Every truck must show its rating, mass and serial number on its right flank for as long as it is in service. The place is on a painted steel skirt that runs from 50 to 250 mm above the ground, centred 146 mm ahead of the fork heel and 131 mm high. At 178 mm ahead of the heel the skirt turns inward by 6°, on an outside radius of 100 mm. The flank passes close to pallets and is wiped down, so nothing should stand out or lift at its edges. Indoor use; 150 a year.

The text needs an area of about 140 x 100 mm, and a plate of that length, centred where it must be, crosses the skirt's bend. A flat plate would stand off at one end, where a pallet or a cloth could catch it. So the plate is rolled to the skirt: flat at first, then turned by 6° on an inside radius of 100 mm, then flat again.

It is 102 mm high and reaches from 76 to 216 mm ahead of the heel. Aluminium 5052-H32 of 0.5 mm doesn't rust when its edge is scratched, and stands little more than half a millimetre proud, with its tape. A radius of 100 mm strains its skin by only 0.25%, and it yields at about 0.28%, so from that radius it would spring flat again. It is therefore rolled to a radius of about 40 mm, over the same 10 mm of its length, and springs back to about 100 mm. It is laser-cut, so it needs no tool of its own. It is stuck to the skirt with thin adhesive tape over its whole back, so it has no holes, and the skirt behind it needs none.

Square corners would be sharp: they would catch the cloth and be the first to lift. So all four are rounded to a radius of 5 mm, in the same laser cut, and the plate's edges are deburred.

The model, in CadQuery:

```python
"""Data plate."""

from math import cos, radians, sin, tan
import cadquery as cq

BODY_HALF = 470
SEAM_X = 178
SIDE_TAPER = 6
DATA_PLATE = (76, 216, 80, 182)
THICKNESS = 0.5
BEND_RADIUS = 100


def side_y(x):
    """Half the body's width where its sides close in."""
    return BODY_HALF - (x - SEAM_X) * tan(radians(SIDE_TAPER))


def on_bend(radius, angle):
    """A point of the bend, at an angle from where it starts."""
    a = radians(angle)
    return (bend_x + radius * sin(a), bend_y - radius * cos(a))


x0, x1, z0, z1 = DATA_PLATE
bend_x = SEAM_X - BEND_RADIUS * tan(radians(SIDE_TAPER / 2))
bend_y = -BODY_HALF + BEND_RADIUS
outer = BEND_RADIUS + THICKNESS
taper = radians(SIDE_TAPER)

result = (
    cq.Workplane("XY", origin=(0, 0, z0))
    .moveTo(x0, -BODY_HALF - THICKNESS)
    .lineTo(*on_bend(outer, 0))
    .threePointArc(on_bend(outer, SIDE_TAPER / 2), on_bend(outer, SIDE_TAPER))
    .lineTo(x1 + THICKNESS * sin(taper), -side_y(x1) - THICKNESS * cos(taper))
    .lineTo(x1, -side_y(x1))
    .lineTo(*on_bend(BEND_RADIUS, SIDE_TAPER))
    .threePointArc(on_bend(BEND_RADIUS, SIDE_TAPER / 2), on_bend(BEND_RADIUS, 0))
    .lineTo(x0, -BODY_HALF)
    .close()
    .extrude(z1 - z0)
    .edges()
    .filter(lambda e: e.Length() < 2 * THICKNESS)
    .fillet(5)  # the four corners, which would catch a cloth and lift
)
```
